Four of these beams form the top frame of a stand that carries a large robot arm. The frame is 940 mm square outside and its top lies 790 mm above the floor. Under each corner stands a leg of 200 mm square tube, with 740 mm between leg centres. The arm's base sits on four plates across the corners, held by pairs of M24 bolts on an 800 mm circle about the diagonals. Before the frame is closed, a 7.94 mm plate is welded inside each end of every beam, square across the tube and over the leg's inner wall, along which it spreads the load; a 20 mm hole in it lets air through. At full reach the arm tilts the frame with 15 kN m, in any direction. The stand is hosed down and stays in one place for years. We need 4,000 beams a year.

The load arrives at the corners, almost over the legs, so the beam mainly has to pass it down and keep the frame square. I take 200 mm square tube of S235 with a 6 mm wall, because its outside then lines up with the legs. If one beam took the whole 15 kN m in bending, its 279,000 mm³ would see 54 MPa.

Both ends are sawn at 45°. The outer side is 940 mm long and the inner side 540 mm, so four equal pieces close into a frame with no open tube ends for water to enter. One saw setting serves both ends.

A 6 mm hole in the middle of the underside lets hot air out while the corners are welded. The beam is painted after welding.

The part in FreeCAD (millimetres):

```python
"""Top beam. The origin is its middle and it lies along z; +x looks out of the frame, and -y is its underside."""

import FreeCAD as App
import Part
from FreeCAD import Vector

PEDESTAL_SIDE = 940
TUBE, TUBE_CORNER = 200, 16
TUBE_WALL = 6
RAIL_LENGTH = PEDESTAL_SIDE - 2 * TUBE
TUBE_VENT = 6  # diameter
OVER = 10  # overrun of cuts


def rounded_bar(side, corner, length):
    bar = Part.makeBox(side, side, length, Vector(-side / 2, -side / 2, -length / 2))
    return bar.makeFillet(corner, [e for e in bar.Edges if e.BoundBox.ZLength > length / 2])


def square_tube(length):
    tube = rounded_bar(TUBE, TUBE_CORNER, length)
    tube = tube.cut(rounded_bar(TUBE - 2 * TUBE_WALL, TUBE_CORNER - TUBE_WALL, length))
    vent = Part.makeCylinder(TUBE_VENT / 2, TUBE_WALL + 2, Vector(0, -TUBE / 2 - 1, 0), Vector(0, 1, 0))
    return tube.cut(vent)


long, short, half = PEDESTAL_SIDE / 2, RAIL_LENGTH / 2, TUBE / 2
beam = square_tube(PEDESTAL_SIDE + 2 * OVER)  # the mitres trim it to length
for end in (-1, 1):  # mitres
    over = 2 * OVER
    corners = [
        Vector(half + over, -half - over, end * (long + over)),
        Vector(-half - over, -half - over, end * (long + over)),
        Vector(-half - over, -half - over, end * (short - over)),
    ]
    wedge = Part.Face(Part.makePolygon(corners + corners[:1])).extrude(Vector(0, TUBE + 2 * over, 0))
    beam = beam.cut(wedge)

result = beam
Part.show(result)
```
